- Four a year, for a tracked robot that works in rain and mud.
- Job: the fixed abutment for an M8 screw that pushes a track's idler slide forward and keeps the chain tight.
- Stands on the hull's flat side, on two M6 threads 28 mm apart, one above and one below the screw's axis.
- The slide is 15 mm thick and lies on the same wall. Its rear edge works between 8 and 56 mm ahead of the M6 threads' line.
- An M8 lock nut, 15 mm over its corners, turns against the rear face.
- Thrust: up to 4 kN along the screw.
- The track runs 32 mm out from the wall, and screw heads must clear it.

The block turns a push along the wall into a load on two screws, so I keep the push close to the wall. The M8 axis lies 11 mm out. There the screw's 8 mm tip still bears fully on the 15 mm slide, and the nut's corners clear the wall by 3.5 mm.

At 4 kN the tipping moment is 44 N m. The block is 16 mm thick and tips about an edge 8 mm from the M6 screws, so they share 44 / 0.008 = 5.5 kN, or 2.75 kN each. The same 16 mm gives the M8 thread two diameters of length.

A piece of S235 flat bar, 16 × 20 mm and sawn 44 mm long, needs only 1 mm milled off to bring the 20 down to 19, three drilled holes and one tap. About 7 mm of steel is left between the thread and each screw hole. With 6 mm heads on it the block stands 25 mm out, clear of the track. Zinc keeps off the rust.

CAD program (build123d, mm):

```python
"""Tension block. The origin lies on the hull's side, midway between the M6 screws.
x points to the rear, y runs along the upright line of the screws, and z (UP) points out from the hull."""

from build123d import *

UP = (0, 0, 1)
AFT = (1, 0, 0)
CLEAR = {2.5: 2.9, 3: 3.4, 4: 4.5, 5: 5.5, 6: 6.6, 8: 9, 10: 11}
HULL_Y = 190
JACK_H = 19
JACK_L = 44
JACK_X = (-356, -340)
JACK_Y = 201


def on(way, *points):
    """Places whose z points along way: out of a face, as a screw's head does."""
    return [Location(Plane(point, z_dir=way)) for point in points]


def grid(xs, ys, zs):
    return [(x, y, z) for x in xs for y in ys for z in zs]


def both(size):
    return (-size, size)


JACK_SCREWS = on(UP, *grid([0], both(14), [JACK_H]))
CUT = Mode.SUBTRACT


def block(x, y, z, mode=Mode.ADD, r=0, about=Axis.Z):
    """A box between two values on each axis, with the edges along one axis rounded."""
    box = Solid.make_box(*(abs(b - a) for a, b in (x, y, z)), Plane((min(x), min(y), min(z))))
    add(box.fillet(r, box.edges().filter_by(about)) if r else box, mode=mode)


def peg(d, length, at=(0, 0, 0), way=UP, mode=Mode.ADD):
    add(Solid.make_cylinder(d / 2, length, Plane(at, z_dir=way)), mode=mode)


def holes(places, d, depth, start=0):
    """Holes under the given places, from start to depth below each."""
    add([Solid.make_cylinder(d / 2, depth - start, Plane((0, 0, -depth))).moved(place) for place in places], mode=CUT)


half = (JACK_X[1] - JACK_X[0]) / 2
with BuildPart() as jack:
    block(both(half), both(JACK_L / 2), (0, JACK_H))
    holes(JACK_SCREWS, CLEAR[6], JACK_H)
    peg(8, 2 * half, (-half, 0, JACK_Y - HULL_Y), AFT, CUT)

result = jack.part
```
